Please design the piston of a rodless air cylinder, 2,000 a year. It runs in a hardened steel bore of 12 mm, 94 mm long, by ±12.5 mm from the middle, and 1.5 mm further if a stop gives way. Air at up to 0.7 MPa acts on either end.

The bore's top has a slot 32.2 mm long and 4.6 mm wide at its middle, which must never see pressure. Vacuum is drawn from the bore through a hole at the middle, to catch particles.

A 3.9 mm steel pin comes down through the slot to 2.5 mm below the bore's axis and takes the thrust, up to 95 N. It moves slightly up and down with the table.

The bought seals have an 8 mm inside diameter, a foot 1.4 mm wide and a 12.6 mm free outside diameter. Beyond each end of the bore is a recess 10.2 mm in diameter and 1 mm deep.

Keeping pressure off the slot sets the length. Seals at ±32 mm stay more than 1 mm beyond the slot even after overtravel, and the whole piston is 67.2 mm long. Its 9.6 mm end collars then enter the recesses and stop 0.4 mm short of the floor.

I turn it from brass C360, which cuts freely and runs well against hard steel, and plate it with nickel.

The pin bears in a reamed 4 mm eye. A 6 mm mouth above keeps it from touching higher up, so contact reaches about 2 mm above and below the axis and the thrust doesn't tilt the piston. Over that length 95 N gives about 6 MPa.

The lands are 11.9 mm and carry only the piston's weight. They stay outside the slot over the stroke. Between them a waist of 8 mm saves about 24 g of moving mass and leaves the vacuum a path.

The model, in build123d:

```python
"""Piston."""

from build123d import *

EDGE = 0.3  # broken edges and lead-ins
PIN_LEAD = 0.4
PISTON_L, PISTON_D, WAIST_L, WAIST_D, BOSS_L, BOSS_D = 67.2, 11.9, 57.4, 8, 10, 11.4
EYE_D, EYE_TOP, MOUTH_D = 4, 2.4, 6  # the drive pin bears only in the eye, 2 above and below the axis
COLLAR_D = 9.6  # keeps the seal on; the air presses the seal the other way, against the land
SEAL_X, SEAL_GROOVE_D, SEAL_GROOVE_W = 32, 8, 1.6
DOWN = (Align.CENTER, Align.CENTER, Align.MAX)


def outline(points):
    """A face through (x, y) or (x, y, corner radius)."""
    with BuildSketch() as shape:
        with BuildLine():
            Polyline(*[p[:2] for p in points], close=True)
        make_face()
        for x, y, radius in [p for p in points if len(p) == 3]:
            fillet(shape.vertices().sort_by_distance((x, y, 0))[0], radius)
    face = shape.face()
    return face if face.normal_at().Z > 0 else -face


def symmetric(half):
    """The points of a right half, followed by those of its mirror image."""
    return [*half, *[(-p[0], *p[1:]) for p in reversed(half)]]


r, collar, end, groove = PISTON_D / 2, COLLAR_D / 2, PISTON_L / 2, SEAL_GROOVE_W / 2
with BuildPart() as piston:
    with BuildSketch():
        add(outline(symmetric([
            (end, 0), (end, collar - EDGE), (end - EDGE, collar), (SEAL_X + groove, collar), (SEAL_X + groove, SEAL_GROOVE_D / 2),
            (SEAL_X - groove, SEAL_GROOVE_D / 2), (SEAL_X - groove, r), (WAIST_L / 2, r), (WAIST_L / 2, WAIST_D / 2),
            (BOSS_L / 2, WAIST_D / 2), (BOSS_L / 2, BOSS_D / 2)])))
    revolve(axis=Axis.X)
    # Eye for the drive pin, under a wide mouth with a lead-in
    with Locations((0, 0, BOSS_D / 2)):
        CounterBoreHole(EYE_D / 2, MOUTH_D / 2, BOSS_D / 2 - EYE_TOP)
    with Locations((0, 0, EYE_TOP)):
        Cone(EYE_D / 2, EYE_D / 2 + PIN_LEAD, PIN_LEAD, align=DOWN, mode=Mode.SUBTRACT)

result = piston.part
```
